Three sealed electronics modules ride on top of a drone's front cross beam, and they need a common base. The beam's top is flat and 60 mm wide, with M5 threads on its centre line 126 mm either side of the middle, which is the datum. The modules are 84 mm deep and centred 13 mm ahead of that line. They are 80, 52 and 88 mm wide, centred at x -72, -3 and 70, and weigh 520 g together. Each has four M3 screws, 5 mm in from its edges, that reach 3.4 mm below its underside. Antenna masts of 16 mm diameter stand at x ±159. The flight controller's motion sensor needs a stiff seat. It works outdoors under a cover; 300 a year.

All the screws come from above into one plane, so a flat plate does it: 6061-T6, laser-cut, then drilled and tapped.

It is 4 mm thick. That holds the full 3.4 mm of each M3 screw in thread and needs no nuts, for which there is no room where the plate lies on the beam. It also keeps the front edge stiff where it overhangs the beam by 29 mm.

The outline is 90 mm deep and 236 mm wide, with an ear at each end for the M5 screws. The ears stop at x ±136, clear of the masts. Under each module a window leaves a 12 mm rim for the screws. The three windows save about 95 g, and bars 27 mm wide remain between them.

CAD program (build123d, mm):

```python
"""Avionics deck. The origin is level with the beam's top, 255 behind the middle of the beam; ahead is -y."""

from build123d import *

CLEARANCE = {3: 3.4, 4: 4.5, 5: 5.5, 6: 6.6, 8: 9}
BEAM_Y = {"front": -255, "rear": 410}
DECK_SCREW_X = 126
DECK_T = 4
MODULES = {"Positioning module": (-72, 80), "Flight controller": (-3, 52), "Receiver module": (70, 88)}  # x, width
MODULE_Y = -268
MODULE_DEPTH = 84
MODULE_INSET = 5
Z = Vector(0, 0, 1)
CUT = Mode.SUBTRACT


def mirrored(half):
    return [*half, *((-p[0], *p[1:]) for p in reversed(half) if p[0])]


def outline(corners):
    """A sketch through corners (x, y) or (x, y, radius)."""
    area = sum(a[0] * b[1] - a[1] * b[0] for a, b in zip(corners, [*corners[1:], corners[0]]))
    with BuildSketch(mode=Mode.PRIVATE) as sketch:
        Polygon(*[tuple(p[:2]) for p in (corners if area > 0 else corners[::-1])], align=None)
        for p in corners:
            if len(p) > 2 and p[2]:
                fillet(sketch.vertices().sort_by_distance((p[0], p[1], 0))[0], p[2])
    return sketch.sketch


def prism(plane, corners, start, end, mode=Mode.ADD):
    extrude(plane.offset(start) * outline(corners), end - start, dir=plane.z_dir, mode=mode)


def block(xs, ys, zs, radius=0, mode=Mode.ADD):
    prism(Plane.XY, [(xs[0], ys[0], radius), (xs[1], ys[0], radius), (xs[1], ys[1], radius), (xs[0], ys[1], radius)], *zs, mode)


def span(size, middle=0):
    return middle - size / 2, middle + size / 2


def rods(points, way, d, length, mode=Mode.ADD):
    add([Solid.make_cylinder(d / 2, length, Plane(Vector(p), z_dir=way)) for p in points], mode=mode)


def holes(points, way, d, depth):
    rods(points, way, d, depth, CUT)


def level(points, z):
    return [(x, y, z) for x, y in points]


def corner_screws(at, size, inset):
    return [(x, y) for x in span(size[0] - 2 * inset, at[0]) for y in span(size[1] - 2 * inset, at[1])]


def module_screws(name):
    return corner_screws((MODULES[name][0], MODULE_Y), (MODULES[name][1], MODULE_DEPTH), MODULE_INSET)


with BuildPart() as deck:
    prism(Plane.XY, mirrored([(118, -224, 4), (DECK_SCREW_X + 10, -240, 6), (DECK_SCREW_X + 10, -270, 6), (118, -288, 6), (118, -314, 4)]), 0, DECK_T)
    for name, (x, width) in MODULES.items():
        block(span(width - 24, x), span(MODULE_DEPTH - 24, MODULE_Y), (0, DECK_T), 6, CUT)
        holes(level(module_screws(name), 0), Z, 3, DECK_T)
    holes(mirrored([(DECK_SCREW_X, BEAM_Y["front"], 0)]), Z, CLEARANCE[5], DECK_T)

result = deck.part
```
